An operator's panel closes an opening 481.5 mm wide and 275.6 mm high in a machine cabinet, beside a door on the right and above another. From the opening's lower left corner, a 7 inch touchscreen has its centre at (234, 166.6); it needs a 192 x 138 mm cut-out and four M4 studs at 104 mm to either side and 55 mm above and below. Six 22 mm control units, among them the emergency stop, start at (125, 50.6) and follow every 55 mm; a 22 mm USB port sits at (63, 50.6). The frame behind offers M5 threads at x = 13 and 422, y = 14.1 and 260.6. Hands touch it all day in a dry workshop; 40 are made a year.

Hands and rings would soon wear through paint around the buttons, so the panel is bare stainless 304. It is 1.5 mm sheet, laser-cut with all its openings in one pass, and folded once.

It measures 475.5 x 271.4 mm. That leaves 3 mm beside the post and beside the door, 1.6 mm above and 2.6 mm below, so neither door rubs.

Three edges are backed or screwed close to the frame. The right one is free, 56 mm beyond the nearest screws and next to a moving door. Only this edge is folded back, by 20 mm: it becomes stiff and shows no raw edge at the gap.

The M5 screws pass 6.6 mm holes, which take up the welded frame's tolerance. The 22 mm units get 22.3 mm holes, and the touchscreen's studs 4.5 mm ones.

The model, in build123d:

```python
"""Control panel. x is measured from the cabinet's middle and y from the floor: the opening's lower left corner lies at (-550, 1514.4). z = 0 is the outer face."""

from build123d import *

CLEAR = {3: 3.4, 4: 4.5, 5: 5.5, 6: 6.6, 8: 9, 10: 11, 12: 13.5, 16: 17.5}
SKIN = 1.5
HALF = 630
POST = 80
RAIL_H = 40
OPEN = HALF - POST
DECK = 860
ROOF = 1830
LINTEL = ROOF - RAIL_H
STRIP_W = 30
GAP = 3
WASHER = 1.6
PANEL_D = 20
EDGE = OPEN - GAP
UPPER = (DECK + WASHER, LINTEL - WASHER)
SEAM = -70
CONSOLE = 1516
CONSOLE_TUBE = 25
CONSOLE_X, CONSOLE_Y = (-537, -128), (CONSOLE + CONSOLE_TUBE / 2, LINTEL - STRIP_W / 2)
HMI_AT = (-316, 1681)
HMI_CUT = (192, 138)
HMI_STUD = (104, 55)
BUTTON_Y = 1565
BUTTON_X = -425
BUTTON_PITCH = 55
BUTTON_HOLE = 22.3
USB_X = -487
Z = Vector(0, 0, 1)


def corners(x, y, z=0, at=(0, 0)):
    return [Vector(at[0] + i * x, at[1] + k * y, z) for i in (-1, 1) for k in (-1, 1)]


def drill(points, way, d, depth, mode=Mode.SUBTRACT):
    """Holes that enter at the points and run along way."""
    with Locations([Plane(Vector(p), z_dir=way).location for p in points]):
        Cylinder(d / 2, depth, align=(Align.CENTER, Align.CENTER, Align.MIN), mode=mode)


def slab(width, height, z0, z1, at=(0, 0), radius=0, mode=Mode.ADD):
    """A rectangle about at, extruded from z0 to z1."""
    with BuildSketch(Plane.XY.offset(z0)) as plan:
        with Locations(tuple(at)):
            RectangleRounded(width, height, radius) if radius else Rectangle(width, height)
    extrude(plan.sketch, z1 - z0, mode=mode)


def flange(a, b, depth, t):
    """Folds the edge from a to b of a sheet between z = -t and 0 down to -depth. The sheet lies to the left; inside radius t."""
    run = Vector(b) - Vector(a)
    with BuildSketch(Plane(Vector(a), run.cross(Z), -run)) as section:
        with BuildLine():
            RadiusArc((0, 0), (2 * t, -2 * t), 2 * t)
            Polyline((2 * t, -2 * t), (2 * t, -depth), (t, -depth), (t, -2 * t))
            RadiusArc((t, -2 * t), (0, -t), -t)
            Line((0, -t), (0, 0))
        make_face()
    extrude(section.sketch, run.length, dir=run)


def pan(x0, x1, y0, y1, depth, t=SKIN, sides="SENW"):
    """A sheet with its face on z = 0 and the named sides folded down to -depth; the sizes are over the folds."""
    x0, x1, y0, y1 = (v + way * 2 * t * (side in sides) for v, way, side in ((x0, 1, "W"), (x1, -1, "E"), (y0, 1, "S"), (y1, -1, "N")))
    slab(x1 - x0, y1 - y0, -t, 0, ((x0 + x1) / 2, (y0 + y1) / 2))
    for side, a, b in (("S", (x0, y0), (x1, y0)), ("E", (x1, y0), (x1, y1)), ("N", (x1, y1), (x0, y1)), ("W", (x0, y1), (x0, y0))):
        if side in sides:
            flange(a, b, depth, t)


def cut_out(size, at, radius=0, t=SKIN):
    slab(*size[:2], -t, 0, at, radius, Mode.SUBTRACT)


BUTTONS = [(BUTTON_X + k * BUTTON_PITCH, BUTTON_Y) for k in range(6)]
CONSOLE_SCREWS = [(x, y, 0) for x in CONSOLE_X for y in CONSOLE_Y]

with BuildPart() as panel:
    pan(-EDGE, SEAM - GAP / 2, CONSOLE + 1, UPPER[1], PANEL_D, sides="E")
    cut_out(HMI_CUT, HMI_AT, 1)
    drill(corners(*HMI_STUD, at=HMI_AT), -Z, CLEAR[4], SKIN)
    drill([*BUTTONS, (USB_X, BUTTON_Y)], -Z, BUTTON_HOLE, SKIN)
    drill(CONSOLE_SCREWS, -Z, CLEAR[6], SKIN)

result = panel.part
```
